Each jaw of an underwater gripper swings on a parallelogram. This part is its passive side, used in pairs above and below the jaw.

- It connects two parallel pins 36 mm apart, the same distance as on the crank beside it, so that the jaw stays parallel.
- The pins' ends are 2.38 mm across and 3.75 mm long, of which 1.75 mm is riveted over into a head; the pins turn in the neighbours, not in this part.
- The crank moves in the same plane. With the jaw shut, its edge is 6.3 mm from the line between the pins.
- Gripping pulls each piece with 120 N. When the vehicle is set down on a jaw, each takes about 20 N across its flat, with both ends held square, and 180 N along it.
- Always wet, sometimes borated water.
- 80 a year.

A flat strip with two holes does this, so I cut it by laser from 2 mm sheet. Stainless 316 needs no coating, which riveting would crack anyway. The thickness matches the length that the rivet heads leave on the pins' ends.

The pull is harmless: beside a hole 4.6 × 2 mm remains, and 120 N gives 13 MPa. The sideways load decides. With both ends held square, 20 N over 36 mm bends each end with 20 × 36 / 2 = 360 N mm, about 117 MPa at the hole, and the 180 N along it adds 20. Soft 316 yields a little above 200 MPa, so there is little room for an uneven share; a load test must show it.

A width of 7 mm gives that section and 2.3 mm of metal round each hole. It also leaves 2.8 mm to the crank when the jaw is shut. The ends are round about the pins, so nothing sticks out as the link swings.

The 2.4 mm holes are drilled in a jig, because their spacing keeps the jaws parallel.

The part in CadQuery (millimetres):

```python
"""Link."""

import cadquery as cq

LINK_PIVOT = (56, 7)
LINK_L = 36
LINK_SHUT = 3
LINK_W = 7
LINK_T = 2
PIN_END = 2.4

plate = (
    cq.Workplane("XY", origin=(*LINK_PIVOT, 0))
    .transformed(rotate=(0, 0, LINK_SHUT))
    .center(LINK_L / 2, 0)
    .slot2D(LINK_L + LINK_W, LINK_W)
    .pushPoints([(-LINK_L / 2, 0), (LINK_L / 2, 0)])
    .circle(PIN_END / 2)
    .extrude(LINK_T / 2, both=True)
)

result = plate
```
